- Fixed body of a robot joint: holds output bearings, strain wave gear and travel stops.
- Datum: the bearings' inner end, z = 0, motor toward +z.
- Bearings: steel pair Ø52, z = −14 to 0. A keyed cap (2.5 thick) and a ring nut M53 × 0.5 clamp them from below with 1.5 kN.
- A nut, Ø44.2, turns up to z = 2.8.
- Circular spline: Ø50 × 6, from z = 8, six M3 on Ø44, within 0.03 of the bearings' axis. Its Ø35.3 cup flexes inside.
- Motor adapter: Ø66, at z = 13, M2 screws and one Ø2.5 dowel on Ø59. Its ring, Ø52.4 outside, reaches down round the spline to z = 11.
- A ring of Ø55.8 bore turns round the lower end.
- Stop lugs: M2.5 screws at radius 29.7, 470 N each. A lug spans 18° and the turning dog 21°; they meet 3° past each end of the travel. Travel is 90, 180 or 270°, by joint.
- Cold, dust. Nine a year.

The bearings must stay free in the cold, so the body is titanium, which shrinks almost as their steel does. It is turned, and the spline's seat lies within 0.02 mm of the bearing seat.

The turning ring limits the outside. At Ø55 the housing leaves a 0.4 mm gap, narrow enough to serve as a dust labyrinth. The wall over the bearings is then 1.5 mm. At the thread's relief, 1.5 kN on 153 mm² is 10 MPa.

Inside, a shelf 4.7 mm thick carries the spline's six M3 threads. It starts at z = 3.3, half a millimetre above the turning nut. Its Ø37.5 bore clears the flexing cup.

The flange is 5 mm thick with sixteen M2 threads. Between them are four counterbored holes for stop screws. One is common, and the other three give 90, 180 or 270°, so a single housing suits every joint.

The part in CadQuery (millimetres):

```python
"""Gear housing. Here z runs from the joint's output face toward the motor: the brief's z = 0 is at 46.5."""

import math
import cadquery as cq

RANGES = ((0, 90), (-90, 90), (-225, 45))
SPANS = [high - low for low, high in RANGES]
COUNTERBORE = {2: 4.2, 2.5: 5, 3: 6, 4: 8}
PILOT_PLAY = 0.04  # by which the keyway is wider than the cap's key
GEAR_PLAY = 0.01  # of the pilots that centre the strain wave set
LEAD_IN = 0.3
DOWEL_TIGHT = 2.48
RELIEF_W = 1.1
DOG_HALF = 10.5
BEARING_R = 26
BEARING_W = 7
BEARING_Z = 32.5
BEARING_2_Z = BEARING_Z + BEARING_W
BEARING_TOP = BEARING_2_Z + BEARING_W
ABUTMENT_R = 24.2
SPLINE_R = 25
SPLINE_PCD = 44
SPLINE_N = 6
SPLINE_Z = 54.5
SPLINE_SEAT_R = SPLINE_R + GEAR_PLAY / 2
FLANGE_R, FLANGE_PCD, FLANGE_N = 33, 59, 16
HOUSING_TOP, HOUSING_R, HOUSING_SEAT_R, HOUSING_STEP = 59.5, 26.5, 27.5, 49
HOUSING_END, SHELF_Z, SHELF_BORE_R, HOUSING_MOUTH_R, HOUSING_MOUTH_Z = 27, 49.8, 18.75, 26.4, 57.3
CAP_THREAD, RELIEF_Z, RELIEF_R, KEYWAY_TOP = 53, 29.3, 26.6, 32.4
FLANGE_DOWEL_AT = 78.75
LUG_HALF = 9
LUG_SCREW_R, LUG_HOLE, LUG_SINK = 29.7, 2.6, 2.7
OVERTRAVEL = 3  # degrees from the end of a range to its hard stop
LUG_AT = -11.25
DOG_TO_LUG = DOG_HALF + LUG_HALF + OVERTRAVEL
SECOND_LUG_AT = [LUG_AT - 2 * DOG_TO_LUG - span for span in SPANS]
KEY_W = 3
SEAM = 0.5


def polar(r, angle):
    return r * math.cos(math.radians(angle)), r * math.sin(math.radians(angle))


def circle(pcd, n, start=0):
    return [polar(pcd / 2, start + k * 360 / n) for k in range(n)]


def section(*corners):
    """A half section to revolve about z, from corners (r, z) or (r, z, chamfer)."""
    points = []
    for k, corner in enumerate(corners):
        here = cq.Vector(*corner[:2])
        if len(corner) == 2:
            points.append(here)
        else:
            for other in (corners[k - 1], corners[(k + 1) % len(corners)]):
                points.append(here + (cq.Vector(*other[:2]) - here).normalized() * corner[2])
    return cq.Workplane("XZ").polyline([(p.x, p.y) for p in points]).close()


FLANGE_HOLES = circle(FLANGE_PCD, FLANGE_N)
FLANGE_DOWEL = [polar(FLANGE_PCD / 2, FLANGE_DOWEL_AT)]
LUG_HOLES = [polar(LUG_SCREW_R, a) for a in (LUG_AT, *SECOND_LUG_AT)]
SPLINE_HOLES = circle(SPLINE_PCD, SPLINE_N)

housing = section(
    (CAP_THREAD / 2, HOUSING_END), (HOUSING_SEAT_R, HOUSING_END, LEAD_IN), (HOUSING_SEAT_R, HOUSING_STEP, SEAM), (HOUSING_R, HOUSING_STEP), (HOUSING_R, SPLINE_Z),
    (FLANGE_R, SPLINE_Z), (FLANGE_R, HOUSING_TOP, LEAD_IN), (HOUSING_MOUTH_R, HOUSING_TOP, LEAD_IN), (HOUSING_MOUTH_R, HOUSING_MOUTH_Z), (SPLINE_SEAT_R, HOUSING_MOUTH_Z, LEAD_IN),
    (SPLINE_SEAT_R, SPLINE_Z), (SHELF_BORE_R, SPLINE_Z), (SHELF_BORE_R, SHELF_Z), (ABUTMENT_R, SHELF_Z), (ABUTMENT_R, BEARING_TOP), (BEARING_R, BEARING_TOP),
    (BEARING_R, RELIEF_Z + RELIEF_W, LEAD_IN), (RELIEF_R, RELIEF_Z + RELIEF_W), (RELIEF_R, RELIEF_Z), (CAP_THREAD / 2, RELIEF_Z),
).revolve(360, (0, 0), (0, 1))

keyway = cq.Workplane("XY", origin=(BEARING_R, 0, HOUSING_END)).box(
    2 * KEY_W, KEY_W + PILOT_PLAY, KEYWAY_TOP - HOUSING_END, centered=(True, True, False)
)

result = (
    housing.cut(keyway)
    .copyWorkplane(cq.Workplane("XY", origin=(0, 0, HOUSING_TOP)))
    .pushPoints(FLANGE_HOLES).hole(2)
    .pushPoints(SPLINE_HOLES).hole(3)
    .pushPoints(LUG_HOLES).cboreHole(LUG_HOLE, COUNTERBORE[2.5], LUG_SINK)
    .pushPoints(FLANGE_DOWEL).hole(DOWEL_TIGHT)
)
```
